The rim of a hot crucible in a vacuum evaporation cell radiates heat forwards, towards the wafer. Two identical loose shields lie on the rim to reduce this; with 60 cells a year, that makes 120.

- The crucible's flat lip is 72 mm across (datum: its front face). The mouth is 52.2 mm wide, and the crucible can shift 0.9 mm sideways.
- Both shields lie between the lip and a retaining sheet whose rear face is 1.4 mm ahead of the datum. That sheet has a 58 mm bore.
- The furnace wall round them has a 77 mm bore.
- Neither shield may cover any of the mouth, wherever it slides.
- Heat should not pass by broad contact between the layers.
- Gloved staff take them out at every recharge.
- They see up to 1,600 °C at 1e-10 mbar, and metal vapour. No press tools are available.

Each shield is a plain ring, laser-cut from 0.1 mm tantalum foil. Tantalum survives the temperature, and foil this thin leaves most of the 1.4 mm as gaps: two foils take 0.2 mm, and the other 1.2 mm divides into three gaps of 0.4 mm. Dimples in the foil keep those gaps, so the layers touch only at points; the ring is drawn smooth.

The outside is 76.3 mm, which covers the lip and leaves 0.35 mm all round in the furnace wall, so the foil drops in and lifts out freely.

The bore is 56 mm. If the foil slides 0.35 mm one way and the crucible 0.9 mm the other, its edge is still 28 − 26.1 − 1.25 = 0.65 mm outside the mouth. It needs no lugs or holes, because the sheet in front keeps it in and it may lie at any angle.

The model, in FreeCAD:

```python
"""Front shield. z runs forwards from the foil's own rear face, which lies 0.4 mm (rear foil) or 0.9 mm (front foil)
ahead of the lip's front face."""

import FreeCAD as App
import Part
from FreeCAD import Vector

EDGE = 0.5
PLATE_D = 76.8
FOIL = 0.1
FRONT_BORE = 56

d = PLATE_D - EDGE
inside = FRONT_BORE
length = FOIL

tube = Part.makeCylinder(d / 2, length).cut(Part.makeCylinder(inside / 2, length))

result = tube
Part.show(result)
```
